A fitter must be able to pull a 58 kg battery forward on its steel shelf by hand. It rests on two of these strips, so we need 600 a year.

Datum: the shelf's top, y measured from the steering axis toward the rear wall. The shelf runs from y = -100 to a wall at y = 124. On each strip's centre line it has M5 threads at y = -60 and 90, and an M6 thread at y = -86 for the screw that holds the battery's foot. The battery is 200 mm deep and its painted steel base is flat, except for a cleat that hangs 4.5 mm below it. Two stop screws, whose heads stand 5 mm above the shelf, catch that cleat; the base itself has to pass over them. Each strip bears half the weight. Dry, indoors.

Painted steel on steel would scrape and stick, so the strip is acetal, which slides dry. At a friction of about 0.2 the whole battery needs a pull of some 115 N, which one person can manage.

The stop screws settle the thickness. Their heads are 5 mm high, so 6 mm lets the base pass with 1 mm to spare, and the cleat hangs 1.5 mm clear of the shelf. Pressure doesn't matter: 285 N on 24 x 200 mm is 0.06 MPa.

I cut it from plate, 24 mm wide and 216 mm long, from the shelf's front edge to 8 mm short of the wall. The two M5 screws are countersunk, with their heads 0.5 mm under the surface so that they don't scratch the battery. A plain 6.6 mm hole lets the foot's screw through to the shelf. The corners are rounded by 3 mm.

The part in build123d (millimetres):

```python
"""Battery runner. The pack slides on two of these; the screws' heads lie 0.5 mm deep"""

from build123d import *

CLEAR = {3: 3.4, 5: 5.5, 6: 6.6, 8: 9, 10: 11, 12: 13.5}  # clearance holes by thread; a hole at a thread's own size is tapped
BODY_BACK = 130
WALL_T = 6
TRAY_FRONT = -100
WALL_FACE = BODY_BACK - WALL_T
BATTERY_FOOT_Y = -86
RUNNER_W = 24
RUNNER_T = 6
RUNNER_SCREW_Y = (-60, 90)


def circles(diameter, places):
    """Round holes in the open sketch."""
    with Locations(*places):
        Circle(diameter / 2, mode=Mode.SUBTRACT)


def window(x0, x1, y0, y1, radius=0, mode=Mode.ADD):
    """A rectangle in the open sketch, by its edges."""
    with Locations(((x0 + x1) / 2, (y0 + y1) / 2)):
        RectangleRounded(abs(x1 - x0), abs(y1 - y0), radius, mode=mode) if radius else Rectangle(abs(x1 - x0), abs(y1 - y0), mode=mode)


with BuildPart() as runner:
    with BuildSketch():
        window(-RUNNER_W / 2, RUNNER_W / 2, TRAY_FRONT, WALL_FACE - 8, 3)
        circles(CLEAR[6], [(0, BATTERY_FOOT_Y)])
    extrude(amount=RUNNER_T)
    with Locations(*[(0, y, RUNNER_T) for y in RUNNER_SCREW_Y]):
        CounterSinkHole(CLEAR[5] / 2, 12.2 / 2, counter_sink_angle=90)

result = runner.part
```
